One spring part is wanted at the back of a cell holder. It pushes a hinged jaw onto a glass cell with 3 to 15 N, and it keeps two shafts in their open notches.

Datum: the flat seat at the holder's rear; heights from the holder's underside, in mm. The seat is 29.2 wide, from 7.5 to 50.5 up, with a channel 16.4 wide down its middle. M2.5 threads lie 11.4 either side of centre, 31.5 up. The notches, for 6 mm shafts that touch the seat plane, cross both side walls at 11 and 42 up.

The jaw, 16 wide, hinges at 11 up, 3 in front of the seat. Its flat back is 8.8 in front when clamped and tilts 3.3° toward the spring when open. It juts past the seat plane below 14.8 and above 37.5.

A 6 mm light beam crosses the seat at 31.5 up and must pass. Wet now and then. 1,000 a year.

Hard 301 strip, 0.4 mm thick, does both jobs in one laser-cut piece. Two legs, reaching from 8 to 46.5 mm up, cover the notches and take the screws. A crossbar joins them from 15.3 to 20 mm, just above the jaw's hinge boss, and carries a tongue 11 mm wide that leans 28° forward onto the jaw's back.

The tongue is bent 12.5° further than it sits, about 3.3 mm of preload at its tip. The jaw gives back 1.5 mm as it closes, so roughly half the force remains on the glass. I estimate 8 N open and 4 N clamped, to be tested.

The slots beside the tongue end in R 2.9 rounds, since a sharp end would crack first; the legs narrow to 2.8 mm there to make room. The bend's inside radius is 2 mm, five thicknesses.

The beam passes an opening 6.5 x 8.5 mm in the tongue. It sits 0.5 mm high with the jaw open and sinks onto the axis as it closes.

The part in build123d (millimetres):

```python
"""Spring plate, drawn as it sits on the open jaw. It is made with the tongue bent 12.5° further, to 40.5°."""

from math import cos, radians, sin
from build123d import *

beam_z = 86
clear_m25 = 2.9
base_z = 38
base_t = 11
land_h = 0.5
foot_z = base_z + base_t + land_h
foot_t = 5
body_z = foot_z + foot_t
body_half = 14.6
beam_h = beam_z - body_z
channel_half = 8.2
wall_mid = (body_half + channel_half) / 2
plate_t, plate_h, bar_h, tongue_w, tongue_angle, tongue_r = 0.4, (8, 46.5), (15.3, 20), 11, 28, 2  # tongue
tongue_root = 23
tongue_l = 15.3
aperture = (6.5, 8.5)
waist_y, waist_h, slot_r = 11.5, (26, 28.5), 2.9  # the legs narrow, so that the slots beside the tongue end in a wide round
aperture_rise = 0.5  # the opening sinks onto the beam's axis as the jaw closes


def outline(*corners):
    """A polygon through (x, y) or (x, y, radius)."""
    with BuildSketch() as s:
        Polygon(*[c[:2] for c in corners], align=None)
        for x, y, r in (c for c in corners if c[2:] and c[2]):
            fillet(s.vertices().sort_by_distance((x, y, 0))[0], r)
    return s.sketch


def rod(plane, places, d, length, taper=0):
    with BuildPart() as p:
        with BuildSketch(plane):
            with Locations(*places):
                Circle(d / 2)
        extrude(amount=length, taper=taper)
    return p.part


def bent(start, runs, bends, r, t, width):
    """A strip along +Y with its underside on z = 0; a positive bend folds up."""
    with BuildPart() as p:
        with BuildLine(Plane.YZ) as middle:
            line = Line((start, t / 2), (start + runs[0], t / 2))
            for run, angle in zip(runs[1:], bends):
                arc = JernArc(line @ 1, line % 1, r + t / 2, angle)
                line = Line(arc @ 1, arc @ 1 + (arc % 1) * run)
        with BuildSketch(Plane.XZ.offset(-start)):
            with Locations((0, t / 2)):
                Rectangle(width, t)
        sweep(path=middle.wire())
    return p.part


def plate_corners():
    """Two legs close the body's notches; the bar between them carries the tongue."""
    (low, high), outer, inner = plate_h, body_half - 0.3, channel_half + 0.4
    right = [(inner, bar_h[0], 0.8), (inner, low, 0.8), (outer, low, 0.8), (outer, high, 0.8), (inner, high, 0.8),
             (inner, waist_h[1], 0.8), (waist_y, waist_h[0], slot_r), (waist_y, bar_h[1], slot_r), (tongue_w / 2, bar_h[1], slot_r)]
    return right, [(-x, y, r) for x, y, r in right[::-1]]


def tongue_plane():
    """The tongue's underside, from the end of its bend."""
    a = radians(tongue_angle)
    return Plane((0, tongue_root + tongue_r * sin(a), tongue_r * (cos(a) - 1)), (1, 0, 0), (0, sin(a), cos(a)))


def aperture_at():
    return (beam_h + aperture_rise - tongue_plane().origin.Y) / cos(radians(tongue_angle))


right, left = plate_corners()
with BuildPart() as p:
    with BuildSketch():
        add(outline(*right, (tongue_w / 2, tongue_root), (-tongue_w / 2, tongue_root), *left))
    extrude(amount=plate_t)
    add(rod(Plane.XY, [(-wall_mid, beam_h), (wall_mid, beam_h)], clear_m25, plate_t), mode=Mode.SUBTRACT)
    add(bent(tongue_root - 0.1, (0.1, tongue_l), (-tongue_angle,), tongue_r, plate_t, tongue_w))
    with BuildSketch(tongue_plane()):
        with Locations((0, aperture_at())):
            SlotOverall(aperture[1], aperture[0], rotation=90)
    extrude(amount=1, both=True, mode=Mode.SUBTRACT)

result = p.part
```
